Design the tube that holds one rotor of a spraying drone. Distances run from the rotor's axis along the arm, negative toward the hinge.

- Hinge end: a socket bored 55.3 mm, from −768 to −682 mm; bonded, with a 4 mm rivet above and below at −717.
- Rotor end: saddles bored 55 mm at −45 and +11, and a tapered locating peg from below at −30, 6.0 mm across where it enters the tube.
- Motor controller on top: leads enter at −328, −308 and −281 through spouts of 13.7, 17.7 and 23.7 mm; 4.2 mm tapping screws at −258 and −212.
- A latch switch, 10 mm across, sits outside the tube on the forward side at −630; its lead enters the tube behind it.
- The atomizer's leads leave below at −8; its hose leaves by the outer end.
- The hinge parts are turned 4° about the tube from the rotor.
- Rotor thrust: 320 N steady, 554 N at most, upward.
- Cost matters more than the last 300 g.
- 20,000 a year.

Thrust bends the tube most at the socket's mouth: 554 N × 0.682 m = 378 N m. A 55 × 2 mm tube has a section modulus of 4,260 mm³, so stress is 89 MPa, about a third of what 6061-T6 yields at. In steady hover the rotor end rises about 4 mm. Carbon tube would be lighter, but the brief puts cost first.

The tube is sawn to 794 mm, from the bottom of the socket to 26 mm past the rotor's axis, then drilled in one jig, deburred inside and out so that no edge cuts a lead or the hose, and powder-coated. The 86 mm that go into the socket are masked: the glue needs bare metal, and a coat would fill about half of its 0.15 mm gap.

The large holes lie where bending is low. The largest, 24 mm, is only 281 mm from the rotor; the weakened section there sees a nominal 57 MPa, less than the root. At the hole's edge the stress peaks at three to four times the plain tube's 37 MPa, about 110 to 150 MPa: more than the root's 89 MPa, but little over half of yield. The 10 mm switch hole is near the root but on the tube's side, close to the neutral line. The 6.2 mm peg hole clocks the motor mount, and the rivet and switch holes are turned 4° to match the hinge.

The model, in FreeCAD:

```python
"""Front left arm."""

import FreeCAD as App
import Part
from FreeCAD import Vector

UP, DOWN = Vector(0, 0, 1), Vector(0, 0, -1)
SIDES = (1, -1)
REACH, ROLL = 792, -4
TUBE_D, TUBE_WALL, TUBE_PAST = 55, 2, 26
ROOT_FACE = 24
RIVET_X = 75
LEVER_FOOT = 162
DETECTOR_D = 10
PEG_X = -30
LEAD_X = -8
ESC_X = -260
ESC_WAYS = [(-68, 14), (-48, 18), (-21, 24)]
ESC_FEET = (2, 48)


def drill(x, along, d, depth):
    """A hole from the tube's outside at x, along a direction toward its axis."""
    mouth = Vector(x, 0, 0) - along * (TUBE_D / 2 + 1)
    return Part.makeCylinder(d / 2, depth + 1, mouth, along)


def tube_holes():
    root = App.Rotation(Vector(1, 0, 0), -ROLL)
    holes = [drill(RIVET_X - REACH, root.multVec(Vector(0, 0, -s)), 4.1, 5) for s in SIDES]
    holes.append(drill(LEVER_FOOT - REACH, root.multVec(Vector(0, 1, 0)), DETECTOR_D, 8))
    holes += [drill(ESC_X + x, DOWN, d, 6 + d / 2) for x, d in ESC_WAYS + [(x, 3.3) for x in ESC_FEET]]
    return holes + [drill(x, UP, d, 6 + d / 2) for x, d in ((PEG_X, 6.2), (LEAD_X, 16))]


start = Vector(ROOT_FACE - REACH, 0, 0)
length = REACH - ROOT_FACE + TUBE_PAST
tube = Part.makeCylinder(TUBE_D / 2, length, start, Vector(1, 0, 0))
tube = tube.cut(Part.makeCylinder(TUBE_D / 2 - TUBE_WALL, length, start, Vector(1, 0, 0)))
# the cylinders' seams go to +y, clear of the holes
tube.rotate(Vector(0, 0, 0), Vector(1, 0, 0), -90)

result = tube.cut(tube_holes())
Part.show(result)
```
